Side play in a forklift mast is taken by a small rubbing pad in the end of each roller stub. Eight per truck makes 2,400 a year.

The stub has a reamed bore, 22 mm in diameter and 17.5 mm deep. Its mouth stands 3 mm from the steel web that the pad rubs on. An M10 thread opens in the bore's floor, so a screw can push from behind.

With 1,400 kg sitting 50 mm off centre and the stubs 331 mm apart, one pad takes about 2.1 kN. It slides at 50 mm/s on brushed grease, in warehouse dust. Start with 0.5 mm of play. The pad must still be guided after 6 mm of wear has been taken up, and it must not drop out while the mast is being put together.

The pad slides slowly on steel with little grease, so I use phosphor bronze. It's a solid plug turned from bar, with the screw bearing straight on its back.

The rubbing face is 21 mm across inside its chamfer: 2.1 kN over 346 mm² is 6 MPa, which is low for bronze.

Length is the real choice. At 18 mm, with 0.5 mm of play, the pad stands 2.5 mm out of the stub and 15.5 mm in it. After 6 mm of wear, 9.5 mm is still guided. It also starts 2 mm clear of the bore's floor, so the screw sets its position and not the hole's depth.

The diameter is 22.02 mm, a light press in the reamed bore. That keeps the pad in place during assembly, and the screw can still move it. Both ends have the same 0.5 mm chamfer, so it goes in either way round.

The model, in FreeCAD:

```python
"""Thrust pad. A solid plug between its screw and the channel's web; a light press keeps it in its stub while the mast is put together."""

import FreeCAD as App
import Part
from FreeCAD import Vector

PAD_D = 22
PAD_L = 18

edge = 0.5
r = (PAD_D + 0.02) / 2

# Half section (r, z) of the turned piece, with its chamfers
corners = [
    (0, 0),
    (r - edge, 0),
    (r, edge),
    (r, PAD_L - edge),
    (r - edge, PAD_L),
    (0, PAD_L),
    (0, 0),
]
half_section = Part.Face(Part.makePolygon([Vector(x, 0, z) for x, z in corners]))

pad = half_section.revolve(Vector(0, 0, 0), Vector(0, 0, 1), 360)

result = pad
Part.show(result)
```
